- Purpose: lock a bearing's inner ring to a plain 25 mm shaft (h6 to h9) with hand tools, and release it again.
- z is measured along the shaft from the plane of the balls.
- The inner ring has a 25 mm bore (+0.018/0) and ends in a round cam, from a shoulder at z = 8 to the nose at z = 12. It is 30.9 mm across at the nose, measured before its edge is rounded by 0.5 mm, narrows toward the shoulder by 7 degrees a side, and is centred 0.8 mm off the shaft axis.
- A standing seal plate lies at z = 6.7 and must not be touched.
- The collar must slide on freely, then lock when turned less than 90 degrees in either direction. It must not work back.
- Torque when locking: 20 N m.
- Room: 46 mm sweep, and nothing beyond z = 24.
- Keep it light; dusty, sometimes damp air.
- 100,000 a year.

A recess with the cam's own 0.8 mm offset turns rotation into a sideways wedge. It is 31.7 mm at the mouth and widens by the same 7 degrees, so the locked collar cannot slide off. The gap of 0.83 mm a side locks it at about 62 degrees, plus 9 to 15 for the play of the ring and of this 25.2 mm bore on the shaft.

The recess is 3.5 mm deep. Its floor therefore meets the nose while the rim stays 0.5 mm off the shoulder and 1.8 mm off the seal plate.

C45 is turned from tube, the recess bored off centre, and the collar quenched and tempered to about 30 HRC and blackened. At 39 mm across, the wall is 6.9 mm at the bore, enough for an M5 set screw with a full diameter of thread, and about 2.5 mm at its thinnest beside the recess, apart from the chamfered rim.

The screw hole is on the side of the offset, so the screw tightens the wedge whichever way the collar was turned. A blind 5 mm hole, 120 degrees round, takes a punch and stops 2.4 mm short of the bore.

The part in CadQuery (millimetres):

```python
"""Collar."""

import cadquery as cq
from math import radians, tan

NOSE_Z = 12
CAM_OFFSET = 0.8
UNDERCUT = 7
COLLAR_D, COLLAR_W, COLLAR_BORE = 39, 12, 25.2
COLLAR_EDGE_R, COLLAR_BORE_R, COLLAR_CHAMFER = 0.8, 0.6, 0.3
RECESS_D, RECESS_DEPTH, RECESS_R = 31.7, 3.5, 0.4  # its play on the cam sets the locking angle
ENTRY_L, ENTRY_ANGLE = 0.6, 20  # leads the shaft from the recess into the bore
COLLAR_BACK_Z = NOSE_Z - RECESS_DEPTH
COLLAR_FACE_Z = COLLAR_BACK_Z + COLLAR_W
RECESS_FLOOR_D = RECESS_D + 2 * RECESS_DEPTH * tan(radians(UNDERCUT))
PUNCH_D, PUNCH_DEPTH, PUNCH_ANGLE, DRILL_POINT = 5, 3, 120, 118  # blind hole for a punch or hook spanner
SCREW_D = 5
SCREW_INSET = 4.5
COUNTERSINK_D = 5.6
SCREW_Z = COLLAR_FACE_Z - SCREW_INSET

collar = (
    cq.Workplane("XY", origin=(0, 0, COLLAR_BACK_Z))
    .circle(COLLAR_D / 2)
    .circle(COLLAR_BORE / 2)
    .extrude(COLLAR_W)
)
collar = collar.faces(">Z").edges(cq.selectors.RadiusNthSelector(-1)).fillet(COLLAR_EDGE_R)
collar = collar.faces(">Z").edges(cq.selectors.RadiusNthSelector(0)).fillet(COLLAR_BORE_R)
collar = collar.faces("<Z").edges(cq.selectors.RadiusNthSelector(-1)).chamfer(COLLAR_CHAMFER)

mouth, step = RECESS_D / 2 + COLLAR_CHAMFER, RECESS_D / 2 + COLLAR_CHAMFER * tan(radians(UNDERCUT))
recess = (
    cq.Workplane("YZ", origin=(0, CAM_OFFSET, 0))
    .polyline([
        (0, COLLAR_BACK_Z),
        (mouth, COLLAR_BACK_Z),
        (step, COLLAR_BACK_Z + COLLAR_CHAMFER),
        (RECESS_FLOOR_D / 2, NOSE_Z),
        (0, NOSE_Z),
    ])
    .close()
    .revolve(360, (0, 0), (0, 1))
    .faces(">Z")
    .edges()
    .fillet(RECESS_R)
)
collar = collar.cut(recess)

entry = cq.Solid.makeCone(
    COLLAR_BORE / 2 + ENTRY_L * tan(radians(ENTRY_ANGLE)),
    COLLAR_BORE / 2,
    ENTRY_L,
    pnt=cq.Vector(0, 0, NOSE_Z),
    dir=cq.Vector(0, 0, 1),
)
collar = collar.cut(cq.Workplane(obj=entry))

collar = collar.copyWorkplane(
    cq.Workplane("ZX", origin=(0, COLLAR_D / 2, SCREW_Z))
).cskHole(SCREW_D, COUNTERSINK_D, 90, depth=COLLAR_D / 2)

floor, point = COLLAR_D / 2 - PUNCH_DEPTH, PUNCH_D / 2 / tan(radians(DRILL_POINT / 2))
punch = (
    cq.Workplane("XY", origin=(0, 0, SCREW_Z))
    .transformed(rotate=(0, 0, 90 + PUNCH_ANGLE))
    .polyline([(floor - point, 0), (COLLAR_D, 0), (COLLAR_D, PUNCH_D / 2), (floor, PUNCH_D / 2)])
    .close()
    .revolve(360, (0, 0), (1, 0))
)
collar = collar.cut(punch)

result = collar
```
